Job: stiffen the corners of a robot's square pedestal column, and carry its bending into the plates at top and bottom. There is one at each corner, standing on the diagonal, so 1,200 a year.

Measured from the column's axis along the diagonal: the column's walls are 12 mm thick and 280 over their faces, which puts their inner corner at 181. The walls stop short of the corners, and their ends will be cut to suit your piece. The two end plates are 580 mm square, with 758 between them, and everything is welded.

The bending moment is up to 16 kN m in any direction, also along a diagonal, where only two of the four work. M20 bolts pass through the end plates about 50 mm to each side of your piece; leave them free. Stay within 400 of the axis.

With the walls stopping short, this piece forms the column's corner itself. It starts at 168 mm from the axis, 13 inside the walls' inner corner, so both walls' edges meet its faces and can be welded there.

It is flat S235, 12 thick like the walls, cut by laser. At both ends it runs out to 342 to spread the load over the plates. Between them it narrows to 282 over a slope 250 high, blended with a radius of 200.

Two 62 mm holes lie at 260 from the axis, 88 from each end. The section through a hole is the weakest. With two gussets alone taking 16 kN m along the diagonal, the outer edge at 321 sees 16 × 10⁶ × 321 / (126 × 10⁶) = 41 MPa, so 12 mm is ample.

Top and bottom are alike, so it can't be welded in upside down.

The part in CadQuery (millimetres):

```python
"""Gusset."""

import cadquery as cq

PEDESTAL_H = 800


def grid(us, vs):
    return [(u, v) for u in us for v in vs]


PLATE_T = 20
WALL_T = 12
BED_T = 2
TOP_T = PLATE_T + BED_T
COLUMN_H = PEDESTAL_H - PLATE_T - TOP_T
GUSSET_IN, GUSSET_WAIST, GUSSET_OUT, GUSSET_SLOPE = 168, 282, 342, 250
GUSSET_HOLE, GUSSET_HOLES = 62, grid([260], [88, COLUMN_H - 88])

gusset = (
    cq.Workplane("XY")
    .polyline(
        [
            (GUSSET_IN, 0),
            (GUSSET_OUT, 0),
            (GUSSET_WAIST, GUSSET_SLOPE),
            (GUSSET_WAIST, COLUMN_H - GUSSET_SLOPE),
            (GUSSET_OUT, COLUMN_H),
            (GUSSET_IN, COLUMN_H),
        ]
    )
    .close()
    .extrude(WALL_T)
    .edges("|Z")
    .edges(">>X[1]")
    .fillet(200)
    .faces(">Z")
    .workplane(origin=(0, 0, 0))
    .pushPoints(GUSSET_HOLES)
    .hole(GUSSET_HOLE)
)

result = gusset
```
